The outer cover of a 10 kg robotic lawn mower floats 10 mm sideways and 8 mm up, and takes bumps at 0.45 m/s, sun and rain; 20,000 are needed a year. Measured from the ground under the middle (x to the mower's left, y to the tail, z up), it hangs on four rubber sockets, 18 mm across, z 199 to 215, at (±102, −150) and (±80, 232), and holds two 12 × 4 magnets with lower faces at z 154, at (0, −196) and (100, 180). A console, 166 × 368 mm at the foot of its bevel, comes from below, centred on y 27, with 3.5 mm screws at (0, 227.5), (±95.5, 140), (±99, 30), (±93, −70) and (0, −173.5), on faces at z 228.1, 235.2, 235.6, 227.8 and 211.3; wheels 144 mm across turn at y 112, z 72, outside x ±150, and two dock pins, 20 mm apart, enter the nose at z 57.

The cover needs a large, tough, sunproof skin with many fixed points under it, so it is one ASA injection moulding with a 4 mm wall. The crown is a shallow arch of 1,300 mm radius, which sheds water and is stiffer than a flat top.

Ribs 2.1 to 2.5 mm thick at the skin run under the crown from socket to socket and carry bump loads between the posts. The magnets sit in stalks that hang down to z 154, braced by gussets. Eight bosses take the console's screws from below, so none shows on top.

The wheel arches stand 14 mm above the tyre and are longer than high. After a full 10 mm bump, more than 10 mm is still free in front of and behind the tyre. The hem runs at z 33 and rises at the tail. A window of about 64 × 18 mm lets the dock pins in with room for a crooked approach. Two small flats on the hem take the gates, away from the visible crown.

CAD program (FreeCAD, mm):

```python
"""Shell."""

import math
import FreeCAD as App
import Part
from FreeCAD import Vector

SIDES = (1, -1)
AXLE_Y, WHEEL_R = 112, 72
POSTS = [(102, -150), (-102, -150), (80, 232), (-80, 232)]  # the shell's four mounts
WALL = 3
STOUT = 4
DRAFT = 1
PIN_DRAFT = 0.6
BIG, MEDIUM, SMALL, TINY = (4.2, 16), (3.5, 13), (2.9, 9.5), (2.2, 6.5)  # thread-forming screws
PILOTS = {BIG: 3.3, MEDIUM: 2.8, SMALL: 2.3, TINY: 1.8}
APEX_Y, APEX_Z, ARCH_R = 80, 252, 1300  # the crown is one shallow arch
HEM_Z = 32
HEM = [(0, 280), (50, 277.5), (98, 265.5), (140, 238), (166.5, 191), (171.5, 140), (171.8, 85), (172.3, 30), (176, -15), (180, -60), (177, -125), (162.5, -194), (123, -246.5), (63, -273.5), (0, -280)]
BELT = [(0, 272.5), (48, 270), (94.5, 258.5), (134, 231), (156.5, 185), (163, 137.5), (165.5, 83), (167, 29), (170, -15), (173, -60), (171.5, -123), (157, -190), (118.5, -240.5), (61, -267), (0, -273.5)]
LEDGE = [(0, 270.5), (47.5, 268), (93, 256.5), (131.5, 229), (154, 184), (160, 137.5), (162.5, 83), (162.5, 29), (161, -15), (159.5, -60), (156.5, -121), (143.5, -182), (109, -229.5), (56.5, -255), (0, -261)]
CROWN = [(0, 262), (45, 259.5), (86, 247), (117, 219), (134.5, 178), (141, 136.5), (143.5, 83), (142, 29), (139, -15), (135, -59), (128.5, -116), (117.5, -166), (90.5, -206), (47, -226.5), (0, -231)]
RECESS = [(0, 232.5), (34, 230), (63.5, 217.5), (84, 195), (95, 165.5), (100.5, 136.5), (104, 83), (103, 29), (101, -15), (98, -59), (90, -110.5), (78, -143), (56, -164.5), (28, -175), (0, -177.5)]
OPENING = [(0, 212.5), (27, 210.5), (51.5, 202.5), (68.5, 184.5), (77, 160), (81, 136.5), (84.5, 83), (84, 29), (82, -15), (79, -59), (72.5, -108), (62.5, -134), (44, -150.5), (21.5, -157), (0, -158.5)]
BELT_Z = [192, 192, 192, 192, 192, 192, 188, 174, 156, 140, 122, 109, 101, 98, 97]
LEDGE_RISE = [7, 7, 7, 7, 7, 7, 8, 9, 6, 4, 4, 4, 4, 4, 4]
LIP_STEP = [0.3, 0.3, 0.3, 0.4, 0.5, 0.5, 0.5, 0.8, 2, 2.8, 2.4, 2.4, 2.6, 2.8, 2.8]  # the bumper lip round the front half
LIP_DROP, LIP_RISE, SKIRT_DRAFT = 26, 2, 1.2
CROWN_SINK, OPENING_SINK, FLANK_BULGE, TRUSS_SINK = 3, 13, 0.12, 19
WHEEL_ARCH_R, ARCH_PLAY, ARCH_FLARE, TAIL_Z = 86, 7, 8, (76, 92)  # the arch is longer than high, to clear the tyre in a bump
SHELL_GATE, SHELL_GATE_AT = (4, 2.9), (180.3, -72)  # a flat on each side of the hem, where the gate is cut off
DOCK_WINDOW, DOCK_Z = (64, 18), 57  # the dock's pins come in here
NOSE_MAGNET_AT, TAIL_MAGNET_AT, SHELL_MAGNET, SHELL_MAGNET_Z = (0, -196), (100, 180), (12, 4), 154  # each over a three-axis Hall sensor
FLANGE_SINK = 16.4
SURROUND_SCREWS = [(0, 227.5), *((s * x, y) for x, y in ((95.5, 140), (99, 30), (93, -70)) for s in SIDES), (0, -173.5)]  # from below, into the shell
SURROUND_PAD = (9, 5)
SOCKET_D = 18
SOCKET_Z = (199, 215)


def tan(degrees):
    return math.tan(math.radians(degrees))


def polar(r, degrees, centre=(0, 0)):
    return centre[0] + r * math.cos(math.radians(degrees)), centre[1] + r * math.sin(math.radians(degrees))


def oblong(w, l, r=0, at=(0, 0)):
    return [(at[0] + i * w / 2, at[1] + j * l / 2, r) for i, j in ((1, 1), (-1, 1), (-1, -1), (1, -1))]


def outline(corners, inset=0, z=0):
    """A closed outline through corners (x, y) or (x, y, radius), drawn in by inset."""
    points = [Vector(c[0], c[1], z) for c in corners]
    sense = math.copysign(1, sum(a.x * b.y - b.x * a.y for a, b in zip(points, points[1:] + points[:1])))
    runs = []
    for k, corner in enumerate(points):
        u = (corner - points[k - 1]).normalize()
        v = (points[(k + 1) % len(points)] - corner).normalize()
        p = corner + Vector(-u.y - v.y, u.x + v.x, 0) * (sense * inset / (1 + u.dot(v)))
        if len(corners[k]) > 2 and corners[k][2]:
            r = max(corners[k][2] - inset * sense * math.copysign(1, u.cross(v).z), 0.2)
            half = math.acos(u.dot(v)) / 2
            runs.append([p - u * (r * math.tan(half)), p + (v - u).normalize() * (r * (1 / math.cos(half) - 1)), p + v * (r * math.tan(half))])
        else:
            runs.append([p])
    edges = []
    for run, following in zip(runs, runs[1:] + runs[:1]):
        if len(run) > 1:
            edges.append(Part.Arc(*run).toShape())
        edges.append(Part.LineSegment(run[-1], following[0]).toShape())
    return Part.Wire(edges)


def section(*corners):
    """A face in the XZ plane with corners (r, z) or (r, z, radius)."""
    return Part.Face(outline(corners)).rotated(Vector(0, 0, 0), Vector(1, 0, 0), 90)


def prism(corners, z0, z1, draft=DRAFT):
    """A drafted block: the outline holds at z0 and draws in toward z1."""
    return Part.makeLoft([outline(corners, 0, z0), outline(corners, abs(z1 - z0) * tan(draft), z1)], True, True)


def post(at, d, z0, z1, draft=DRAFT):
    """A round boss or core pin: d holds at z0 and draws in toward z1."""
    height, foot = abs(z1 - z0), Vector(at[0], at[1], min(z0, z1))
    if not draft:
        return Part.makeCylinder(d / 2, height, foot)
    root, tip = d / 2, d / 2 - height * tan(draft)
    return Part.makeCone(root, tip, height, foot) if z1 > z0 else Part.makeCone(tip, root, height, foot)


def rib(a, b, t, z0, z1, draft=PIN_DRAFT):
    """A rib from a to b, t thick at its root z0."""
    n = Vector(a[1] - b[1], b[0] - a[0], 0).normalize() * (t / 2)
    return prism([(a[0] + n.x, a[1] + n.y), (a[0] - n.x, a[1] - n.y), (b[0] - n.x, b[1] - n.y), (b[0] + n.x, b[1] + n.y)], z0, z1, draft)


def slab(t, *corners):
    """A radial fin with the outline of section(); t holds at the height of its first corner and is drafted from there."""
    z0, z1 = corners[0][1], max((c[1] for c in corners), key=lambda z: abs(z - corners[0][1]))
    way = math.copysign(1, z1 - z0)
    fin = section(*corners).translated(Vector(0, -t, 0)).extrude(Vector(0, 2 * t, 0))
    return fin.common(rib((0, 0), (200, 0), t, z0 - way, z1 + way))


def gusset(at, degrees, r0, r1, t, z0, z1):
    """A radial rib whose edge falls from z1 at r0 to its root z0 at r1."""
    way = math.copysign(1, z1 - z0)
    fin = slab(t, (r0, z0), (r1, z0), (r1 - 0.03, z0 + way), (r0 + 1, z1), (r0 + 0.2, z1))
    return fin.rotated(Vector(0, 0, 0), Vector(0, 0, 1), degrees).translated(Vector(at[0], at[1], 0))


def arch(y, sink=0):
    return APEX_Z - ARCH_R + math.sqrt((ARCH_R - sink) ** 2 - (y - APEX_Y) ** 2)


def under_arch(sink):
    """All that lies deeper than sink under the crown."""
    drum = Part.makeCylinder(ARCH_R - sink, 600).rotated(Vector(0, 0, 0), Vector(0, 1, 0), 90)
    return drum.translated(Vector(-300, APEX_Y, APEX_Z - ARCH_R))


def level(half, z):
    return [Vector(p[0], p[1], z) for p in half]


def sunk(half, sink):
    return [Vector(p[0], p[1], arch(p[1], sink)) for p in half]


def headings(ring):
    """The way a half ring runs at each of its points."""
    inner = [((b - a).normalize() * (c - b).Length + (c - b).normalize() * (b - a).Length).normalize() for a, b, c in zip(ring, ring[1:], ring[2:])]
    return [Vector(1, 0, 0), *inner, Vector(-1, 0, 0)]


def drawn_in(ring, by, rise=0):
    by = by if isinstance(by, list) else [by] * len(ring)
    return [p + Vector(t.y, -t.x, 0).normalize() * d + Vector(0, 0, rise) for p, t, d in zip(ring, headings(ring), by)]


def carried_to(ring, z, draft):
    """The ring carried up or down to the level z, narrower above."""
    return level(drawn_in(ring, [(z - p.z) * tan(draft) for p in ring]), z)


def between(a, b, share):
    return [p + (q - p) * share for p, q in zip(a, b)]


def offset_rings(rings, wall):
    """The rings of the face that lies one wall inside; the first and last ring are left out."""
    out = []
    for below, ring, above in zip(rings, rings[1:], rings[2:]):
        normals = [(t.cross(p - a).normalize(), t.cross(b - p).normalize()) for a, p, b, t in zip(below, ring, above, headings(ring))]
        out.append([p + (m + n) * (wall / (1 + m.dot(n))) for p, (m, n) in zip(ring, normals)])
    return out


def spline(ring, knots):
    """The cubic spline that passes the ring's points at the knots and starts and ends square to the middle plane."""
    start = ring[0] + Vector((ring[1] - ring[0]).Length / 3, 0, 0)
    end = ring[-1] + Vector((ring[-1] - ring[-2]).Length / 3, 0, 0)
    t = [knots[0], *knots, knots[-1]]
    rows = [(start, 0)]  # each pole is the row's vector less its factor times the next pole
    for p, a, b, c, d, e in zip(ring[1:-1], t, t[1:], t[2:], t[3:], t[4:]):
        low = (d - c) ** 2 / ((d - b) * (d - a))
        high = (c - b) ** 2 / ((d - b) * (e - b))
        v, factor = rows[-1]
        pivot = 1 - low - high - low * factor
        rows.append(((p - v * low) * (1 / pivot), high / pivot))
    poles = [ring[-1], end]
    for v, factor in reversed(rows):
        poles.append(v - poles[-1] * factor)
    poles.append(ring[0])
    poles.reverse()
    curve = Part.BSplineCurve()
    curve.buildFromPolesMultsKnots(poles, [4] + [1] * (len(knots) - 2) + [4], knots, False, 3)
    return curve.toShape()


def mirrored(shape):
    return shape.mirror(Vector(0, 0, 0), Vector(1, 0, 0))


def skin(bands, pace):
    """A solid from bands of two rings (ruled) or more (curved); it is closed by flat ends unless the bands go all round."""
    knots = [0.0]
    for a, b in zip(pace, pace[1:]):
        knots.append(knots[-1] + math.dist(a, b))
    faces = []
    for band in bands:
        wires = [Part.Wire([spline(r, knots)]) for r in band]
        faces += Part.makeLoft(wires, False, len(band) == 2, False, 8).Faces
    faces += [mirrored(f) for f in faces]
    if bands[0][0] is not bands[-1][-1]:
        for r in (bands[0][0], bands[-1][-1]):
            edge = spline(r, knots)
            faces.append(Part.Face(Part.Wire([edge, mirrored(edge)])))
    sewn = Part.Compound(faces)
    sewn.sewShape()
    solid = Part.Solid(sewn.Shells[0])
    if not solid.isValid():
        solid.fix(1e-7, 1e-7, 1e-3)
    return solid


def ruled(*rings):
    return list(zip(rings, rings[1:]))


def straight(low, high):
    """A deep straight band, carried by rings between its edges."""
    return low, *(between(low, high, k / 5) for k in range(1, 5)), high


def blended(below, ring, above, size):
    """The three rings of a small blend over a crease."""
    a, b = ([p + (q - p).normalize() * size for p, q in zip(ring, other)] for other in (below, above))
    return a, between(between(a, b, 0.5), ring, 0.5), b


def shell_rings():
    hem = level(HEM, HEM_Z)
    lip = [Vector(p.x, p.y, z - LIP_DROP) for p, z in zip(drawn_in(hem, [(z - LIP_DROP - HEM_Z) * tan(SKIRT_DRAFT) for z in BELT_Z]), BELT_Z)]
    belt = [Vector(x, y, z) for (x, y), z in zip(BELT, BELT_Z)]
    ledge = [Vector(x, y, z + rise) for (x, y), z, rise in zip(LEDGE, BELT_Z, LEDGE_RISE)]
    crown = sunk(CROWN, CROWN_SINK)
    flank = drawn_in(between(ledge, crown, 0.5), [-FLANK_BULGE * math.dist(a, b) for a, b in zip(LEDGE, CROWN)])
    return hem, lip, drawn_in(lip, LIP_STEP, LIP_RISE), belt, ledge, flank, crown, sunk(RECESS, 0), sunk(OPENING, OPENING_SINK)


def shell_inside(wall):
    """Bands of the face that lies wall under the shell's outside, from the hem to the opening."""
    rings = shell_rings()
    hem, (lip, step, belt, ledge, flank, crown, recess) = drawn_in(rings[0], wall), offset_rings(rings, wall)
    (below, _, above), (side, _, top) = blended(step, belt, ledge, 1), blended(flank, crown, recess, 1)  # the two hollow creases are broken
    return [straight(hem, lip), (lip, step), straight(step, below), *ruled(below, above, ledge), (ledge, flank, side), *ruled(side, top, recess, drawn_in(rings[-1], 0.1 * wall, -0.8 * wall))]


def shell_room():
    """The room under the shell, reaching into its wall."""
    bands = shell_inside(STOUT - 0.6)
    recess, edge = bands.pop()
    edge = between(recess, edge, 1.08)
    return skin([(level(bands[0][0], HEM_Z - 5), bands[0][0]), *bands, (recess, edge), straight(edge, carried_to(edge, SOCKET_Z[0], -5))], CROWN)


def shell_underside():
    """What lies below the hem, the wheel arches and the raised tail."""
    top, half = WHEEL_R + WHEEL_ARCH_R, WHEEL_ARCH_R * tan(45 - ARCH_FLARE / 2) + ARCH_PLAY
    side = [(-340, HEM_Z + 1), (AXLE_Y - half - (top - HEM_Z - 1) * tan(ARCH_FLARE), HEM_Z + 1, 18), (AXLE_Y - half, top, WHEEL_ARCH_R - 1), (AXLE_Y + half, top, WHEEL_ARCH_R - 1),
            (AXLE_Y + half + (top - TAIL_Z[0]) * tan(ARCH_FLARE), TAIL_Z[0], 10), (340, TAIL_Z[1]), (340, -20), (-340, -20)]
    face = Part.Face(outline(side)).rotated(Vector(0, 0, 0), Vector(1, 1, 1), 120)  # x along y, y along z
    return face.translated(Vector(-240, 0, 0)).extrude(Vector(480, 0, 0))


def dock_window(reach):
    window = prism(oblong(*DOCK_WINDOW, 7, (0, DOCK_Z)), -HEM[-1][1] - 10, -HEM[-1][1] + reach, -2)
    return window.rotated(Vector(0, 0, 0), Vector(1, 0, 0), 90)


def surround_pilots():
    """The screw holes in the shell's bosses."""
    return [post(at, PILOTS[MEDIUM], pad_z(at), pad_z(at) + MEDIUM[1] - SURROUND_PAD[1] + 0.6, PIN_DRAFT) for at in SURROUND_SCREWS]


def pad_z(at):
    """The level at which a lug of the surround bears on its boss in the shell."""
    return round(arch(at[1], FLANGE_SINK) + 1, 1)


def stalk_bore(at, magnet, z, top):
    """The pocket of a magnet whose face lies at z, and the core of the stalk over it."""
    return post(at, magnet[0] + 0.15, z, z + magnet[1], 0).fuse(post(at, magnet[0] - 0.8, z, top, PIN_DRAFT))


hem, lip, step, belt, ledge, flank, crown, recess, opening = shell_rings()
shoulder, brow = blended(flank, crown, recess, 2), blended(crown, recess, opening, 2)
inside = shell_inside(STOUT)
sill, _, foot = blended(belt, ledge, flank, 1)
outside = [straight(hem, lip), (lip, step), straight(step, belt), *ruled(belt, sill, foot), (foot, flank, shoulder[0]), shoulder, (shoulder[2], brow[0]), brow, (brow[2], opening)]
stalks = {NOSE_MAGNET_AT: (0, 180), TAIL_MAGNET_AT: (0, 68)}
zigzag = [POSTS[2], TAIL_MAGNET_AT, *(tuple((between(crown, recess, 0.25) if k % 2 else recess)[k])[:2] for k in range(5, 11)), POSTS[0]]

# ribs under the crown, from socket to socket
ribs = [rib(a, b, 2.6, APEX_Z, SOCKET_Z[0]) for a, b in zip(zigzag, zigzag[1:])] + [post(at, 3.4, APEX_Z, SOCKET_Z[0], PIN_DRAFT) for at in zigzag]
truss = ribs[0].fuse(ribs[1:])
truss = truss.cut(under_arch(TRUSS_SINK))
truss = truss.fuse([post(at, SOCKET_D + 4, SOCKET_Z[0], APEX_Z, -PIN_DRAFT) for at in POSTS[::2]])
truss = truss.cut([post(at, SOCKET_D, SOCKET_Z[0], APEX_Z, PIN_DRAFT) for at in POSTS[::2]])
truss = truss.fuse([rib(polar(SOCKET_D / 2 + 1, 0, at), polar(SOCKET_D / 2 + 1, 180, at), 1.4, SOCKET_Z[1], APEX_Z, -PIN_DRAFT) for at in POSTS[::2]])

# they carry the magnets that tell bumps and lifting
stalk = []
for at, braces in stalks.items():
    stalk.append(prism([polar(SHELL_MAGNET[0] / 2 + 2, 45 * (k + 0.5), at) for k in range(8)], SHELL_MAGNET_Z, APEX_Z, -PIN_DRAFT))
    stalk += [gusset(at, a, SHELL_MAGNET[0] / 2 + 0.5, 34, 2, arch(at[1]), SHELL_MAGNET_Z + 22) for a in braces]
stalk += [post(at, 7, pad_z(at), APEX_Z, -DRAFT) for at in SURROUND_SCREWS]  # bosses for the console
bores = [stalk_bore(at, SHELL_MAGNET, SHELL_MAGNET_Z, APEX_Z) for at in stalks]

under = truss.fuse([mirrored(truss), *stalk])
under = under.common(shell_room())
under = under.cut(bores)

shell = skin([*outside, (opening, inside[-1][-1]), *(band[::-1] for band in inside[::-1]), (inside[0][0], hem)], CROWN)
shell = shell.fuse([prism(oblong(2, SHELL_GATE[0] + 1, at=(s * (SHELL_GATE_AT[0] - 1), SHELL_GATE_AT[1])), HEM_Z, HEM_Z + 1 + WALL, 0) for s in SIDES])
shell = shell.cut([shell_underside(), dock_window(5)])
shell = shell.fuse(under.Solids)
shell = shell.cut(surround_pilots())

result = shell
Part.show(result)
```
